Between a motor's laminated stator and its standing axle sits this hub, which passes 24 Nm in both directions. Measured from the stack's middle, the stack runs from -17.5 to 17.5 mm; its bore is 76 mm, with one tab 4 mm wide and 1.8 mm high, in line with the axle's key. The steel axle has a 24.05 mm seat with a shoulder at 3 mm, a circlip groove starting at -13 mm, and a 6 mm key that stands 2.5 mm above a 24 mm circle. Bearing housings of 53 mm diameter reach in to 13.5 mm from the middle on both sides. The hub may reach 110 °C and must not loosen. The shop needs 200 a year.

Reversing torque would hammer a loose key, so the 24.00 mm bore is shrunk on the 24.05 mm seat. At 110 °C aluminium outgrows steel by about 0.025 mm here, which leaves half the fit.

6061-T6 keeps the piece light. Both seats are turned in one chucking, so the stack runs true to the axle; the keyway is broached. The 75.9 mm outside leaves a thin bond gap in the stack, and a 2 mm lip sets its height. A slot 4.2 mm wide takes the tab and leaves 2 mm of the 4 mm rim.

A 6 mm web joins the rim to a hub of 36 mm diameter and 16 mm length, which fills the room between shoulder and circlip. The hollows on both sides of the web, 68 mm across, clear the 53 mm bearing housings. Six 12 mm holes pierce the web.

The model, in OpenSCAD:

```openscad
// Stator carrier.

$fn = 192;

BREAK = 0.5;  // lead-in chamfers
KEY = 6;
KEY_PROUD = 2.5;
STATOR_BORE = 76;
SHEET_T = 0.5;
SHEETS = 70;
STACK = SHEET_T * SHEETS;
STACK_TAB_W = 4;
STACK_TAB_H = 1.8;
SEAT_D = 24;
CARRIER_TOP = 3;
CARRIER_END = -13;
CARRIER_HUB_D = 36;
CARRIER_WEB = 6;
CARRIER_D = STATOR_BORE - 0.1;
CARRIER_RIM = 4;
CARRIER_LIP = 2;
CARRIER_HOLES = 6;
CARRIER_HOLE_D = 12;
CARRIER_HOLE_R = 26;

CARRIER_BASE = -STACK / 2 - CARRIER_LIP;
CARRIER_ROOM_D = STATOR_BORE - 2 * CARRIER_RIM;
CARRIER_KEYWAY_R = SEAT_D / 2 + KEY_PROUD + 0.3;
CARRIER_SLOT_W = STACK_TAB_W + 0.2;
CARRIER_SLOT_R = STATOR_BORE / 2 - STACK_TAB_H - 0.2;

// Half section of a turned piece: [radius, height] corners.
CARRIER_OUTSIDE = [
    [CARRIER_D / 2 - BREAK, STACK / 2],
    [CARRIER_D / 2, STACK / 2 - BREAK],
    [CARRIER_D / 2, -STACK / 2],
    [CARRIER_D / 2 + CARRIER_LIP, -STACK / 2],
    [CARRIER_D / 2 + CARRIER_LIP, CARRIER_BASE]
];
CARRIER_INSIDE = [
    [SEAT_D / 2, CARRIER_END],
    [SEAT_D / 2, CARRIER_TOP - BREAK],
    [SEAT_D / 2 + BREAK, CARRIER_TOP],
    [CARRIER_ROOM_D / 2, CARRIER_TOP],
    [CARRIER_ROOM_D / 2, STACK / 2 - 1],
    [CARRIER_ROOM_D / 2 + 1, STACK / 2]
];

web = CARRIER_TOP - CARRIER_WEB;
hollow = [
    [CARRIER_ROOM_D / 2, CARRIER_BASE],
    [CARRIER_ROOM_D / 2, web],
    [CARRIER_HUB_D / 2, web],
    [CARRIER_HUB_D / 2, CARRIER_END]
];

module carrier() {
    difference() {
        rotate_extrude()
            polygon(concat(CARRIER_OUTSIDE, hollow, CARRIER_INSIDE));

        for (i = [0 : CARRIER_HOLES - 1])
            rotate([0, 0, (i + 0.5) * 360 / CARRIER_HOLES])
                translate([CARRIER_HOLE_R, 0, 0])
                    cylinder(d = CARRIER_HOLE_D, h = 2 * STACK, center = true);

        translate([0, -KEY / 2, -STACK])
            cube([CARRIER_KEYWAY_R, KEY, 2 * STACK]);

        translate([CARRIER_SLOT_R, -CARRIER_SLOT_W / 2, -STACK])
            cube([10, CARRIER_SLOT_W, 2 * STACK]);
    }
}

carrier();
```
